Two cables cross a wall inside a robot's upper arm, and they must not creep through it as the shoulder swings 130° and twists them on one side. Hold them in the wall's round hole. Taking the hole's centre as datum, it is 44 mm in diameter and goes through 12 mm of cast aluminium. The cables are 10 and 8 mm thick, and their centres lie 11 mm to the right and 11 mm to the left. Both arrive with their plugs already fitted, and the plugs won't go through a cable-sized hole. Nobody can reach the place with a spanner once the arm is built. The air carries oil mist, at up to 40 °C. One per robot, 300 a year.

A rubber disc that is slightly too big for its hole needs no screws: pushing it in is what tightens it. I make it 45 mm across for the 44 mm hole, and 6 mm thick, so it sits wholly within the wall.

NBR stands the oil. At 300 a year a mould isn't worth having, so the disc is laser-cut from sheet.

It has a 10 mm and an 8 mm hole, 11 mm either side of the middle. From each a 0.2 mm slit runs straight out to the rim. The slits open to let the disc go round a cable behind its plug. In the hole they close, and the rubber grips both cables. The larger hole still has 6.5 mm of rubber outside it.

The part in CadQuery (millimetres):

```python
"""Near hub cable clamp."""

import math
import cadquery as cq

ARM_CABLE_D, CLAMP_T, SLIT = 44, 6, 0.2
A3_LEADS = (10, 8)
A3_HUB_LANES = (11, -11)

NEAR_HUB_CLAMP = ARM_CABLE_D + 1, CLAMP_T, [(d, (x, 0)) for d, x in zip(A3_LEADS, A3_HUB_LANES)]


def slit_angle(lane, lanes):
    """Straight out from each cable. A cable in the middle, which this disc hasn't, would get its slit through the first cable's hole."""
    x, y = lane if any(lane) else lanes[0][1]
    return math.degrees(math.atan2(y, x))


def cable_clamp(d, thick, lanes):
    """Slit, so that it goes round cables that have their plugs on; squeezed, it shuts and grips each one."""
    clamp = cq.Workplane("XY").circle(d / 2).extrude(thick)
    for across, lane in lanes:
        hole = cq.Workplane("XY").moveTo(*lane).circle(across / 2).extrude(thick)
        start = math.hypot(*lane)
        slit = (
            cq.Workplane("XY")
            .box(d - start, SLIT, thick, centered=(False, True, False))
            .translate((start, 0, 0))
            .rotate((0, 0, 0), (0, 0, 1), slit_angle(lane, lanes))
        )
        clamp = clamp.cut(hole).cut(slit)
    return clamp


result = cable_clamp(*NEAR_HUB_CLAMP)
```
